A gearmotor needs a lasting type marking on its case.

- Place: one long side wall, flat, 40 mm long and 17.7 mm high, in black glass-filled nylon.
- Marking area: at least 22 x 11 mm.
- The case, 20 mm wide, slides into an opening of 20.5 mm, so the marking may add no more than 0.2 mm to that side and must not catch on the way in.
- It is applied by hand as the last step, after testing.
- Damp air, 0 to 40 °C, and now and then a wipe with a cloth.
- 50,000 a year, and the text may change between batches.

Text moulded into the wall would need a tool change for each batch, so the marking is a separate self-adhesive label. Polyester film keeps its size in damp air and bears wiping, where paper would not.

The film is 0.1 mm thick, half of what the opening allows. At 24.8 x 12.3 mm it covers the area asked for and is 5.4 mm lower than the wall, so hand placement need not be exact.

The corners are rounded to 1.6 mm. A sharp corner is where a label starts to lift, and this one has to slide past the edge of an opening. The outline is a plain die cut from the roll.

The part in CadQuery (millimetres):

```python
"""Label. Self-adhesive type label."""

import cadquery as cq

LABEL_L = 24.8
LABEL_H = 12.3
LABEL_R = 1.6
FILM_T = 0.1

label = (
    cq.Workplane("XY")
    .rect(LABEL_L, LABEL_H)
    .extrude(FILM_T)
    .edges("|Z")
    .fillet(LABEL_R)
)

result = label
```
